Each leg of a toy robot shows two round, bright badges that look like joint bolts. You're designing the badge. It drops into a round seat with a flat floor, 11.0 mm across, inside a ring 2.6 mm high; take the seat's floor as the datum. The badge should stand slightly proud of the ring and show two small dimples, so that it reads as a bolt head.

It carries no load except knocks from another robot and from falls on a table, but a child mustn't be able to pick it out. Indoor use. One robot takes four, which makes 400,000 a year.

A solid plug 3 mm thick would cool slowly and sink on the visible face, so I make a shallow cup. It is moulded in coloured ABS, which needs no paint and takes glue well.

The outside is 10.8 mm, 0.2 mm under the seat, which leaves a thin gap for glue round the skirt. At 3.0 mm high it stands 0.4 mm above the ring: enough to be seen, too little to give a fingernail a hold. The top is 1.4 mm thick and the skirt 1.1 mm, so both cool quickly. The hollow tapers by 2° to leave the core.

Two dimples, 2 mm across and 0.35 mm deep, lie 5 mm apart. The upper edge has a 0.3 mm round.

The model, in FreeCAD:

```python
"""Leg disc."""

import math
import FreeCAD as App
import Part
from FreeCAD import Vector

LEG_DISC_D = 10.8
DISC_H = 3.0
DIMPLE_D, DIMPLE_PITCH = 2.0, 5.0
d = LEG_DISC_D

part = Part.makeCylinder(d / 2, DISC_H)
top_edges = [e for e in part.Edges if e.CenterOfMass.z > DISC_H - 0.01]
part = part.makeFillet(0.3, top_edges)

pocket_r = d / 2 - 1.1
pocket_h = DISC_H - 1.4
pocket = Part.makeCone(pocket_r, pocket_r - pocket_h * math.tan(math.radians(2)), pocket_h)
part = part.cut(pocket)

dimple_r = DIMPLE_D / 2
for y in (-DIMPLE_PITCH / 2, DIMPLE_PITCH / 2):
    dimple = Part.makeCone(
        dimple_r,
        dimple_r - 0.35 * math.tan(math.radians(25)),
        0.35,
        Vector(0, y, DISC_H),
        Vector(0, 0, -1),
    )
    part = part.cut(dimple)

result = part
Part.show(result)
```
